A brushed toy motor turning at 9,300 rpm needs a first gear on its plain 2 mm steel shaft, to drive a plastic wheel of 28 teeth at a ratio of 3.5:1 and a centre distance of 9 mm. That wheel has module 0.5, a 20° pressure angle and a profile shift of -0.25, and its teeth lie 1.9 to 4.1 mm in front of the motor's face, from which a boss rises 1.6 mm and the shaft 9.4 mm. The torque is about 1 mN m at the current limit, the gearbox is closed and lightly greased, and the yearly need is 200,000.

A ratio of 3.5:1 against 28 teeth means 8 teeth. With so few, the roots are thin, so the profile is shifted by +0.25. That thickens the teeth and matches the wheel's -0.25, which keeps the centres at 9 mm.

I mould it in acetal, which runs quietly against a plastic wheel. The tooth force is small: 1 mN m / 2 mm = 0.5 N.

The bore is 1.94 mm for a 2 mm shaft, so pressing stretches it by 3 %. About 0.5 mm of plastic remains between shaft and tooth root. To spread the grip, the pinion is 4 mm long, although the wheel is only 2.2 mm wide. Whether the grip lasts as the plastic relaxes is to be tested.

A lead-in on the motor's side starts the shaft straight. The gate sits on the free end, which nothing touches in the gearbox. The tool that presses the pinion on does bear there, so it needs a ring-shaped recess for the gate's stub: the pinion would otherwise go too deep, and only 0.3 mm parts it from the motor's boss.

The model, in FreeCAD:

```python
"""Pinion. Z runs out along the shaft, from the end that faces the motor, 1.9 mm in front of the motor's face."""

from math import acos, cos, degrees, pi, radians, sin, tan
import FreeCAD as App
import Part
from FreeCAD import Vector

SLIM = 0.6
LEAD_IN = 0.3
PIN_TIGHT = 1.94
MODULE = 0.5
PRESSURE_ANGLE = 20
SHIFT = 0.25
BACKLASH = 0.06
STAGES = [(8, 28), (10, 32), (10, 36)]
PINION_W = 4


def polar(radius, angle):
    return Vector(radius * cos(radians(angle)), radius * sin(radians(angle)), 0)


def post(at, way, d, length, draft=SLIM):
    """A round post or hole that widens along its way; with a negative draft it narrows, with none it is straight."""
    if not draft:
        return Part.makeCylinder(d / 2, length, at, way)
    return Part.makeCone(d / 2, d / 2 + length * tan(radians(draft)), length, at, way)


UP = Vector(0, 0, 1)


def gear(teeth, shift):
    """Involute teeth, the first on +X."""
    pitch = MODULE * teeth / 2
    base, tip, root = pitch * cos(radians(PRESSURE_ANGLE)), pitch + MODULE * (1 + shift), pitch - MODULE * (1.25 - shift)
    involute = lambda r: tan(acos(base / r)) - acos(base / r)
    thick = MODULE * (pi / 2 + 2 * shift * tan(radians(PRESSURE_ANGLE))) - BACKLASH
    half = lambda r: degrees(thick / 2 / pitch + involute(pitch) - involute(max(r, base)))
    radii = [base + (tip - base) * share for share in (0, 0.4, 1)]
    edges, gap = [], 360 / teeth
    for at in (k * gap for k in range(teeth)):
        rise = [polar(root, at - half(base)), *[polar(r, at - half(r)) for r in radii]]
        fall = [*[polar(r, at + half(r)) for r in radii[::-1]], polar(root, at + half(base))]
        edges += [Part.LineSegment(*rise[:2]).toShape(), Part.Arc(*rise[1:]).toShape(),
                  Part.LineSegment(rise[3], fall[0]).toShape(), Part.Arc(*fall[:3]).toShape(),
                  Part.LineSegment(*fall[2:]).toShape(),
                  Part.LineSegment(fall[3], polar(root, at + gap - half(base))).toShape()]
    return Part.Face(Part.Wire(edges))


part = gear(STAGES[0][0], SHIFT).extrude(UP * PINION_W)
part = part.cut(post(Vector(0, 0, 0), UP, PIN_TIGHT, PINION_W, 0))
part = part.cut(post(Vector(0, 0, 0), UP, PIN_TIGHT + 0.3, LEAD_IN, -30))

result = part
Part.show(result)
```
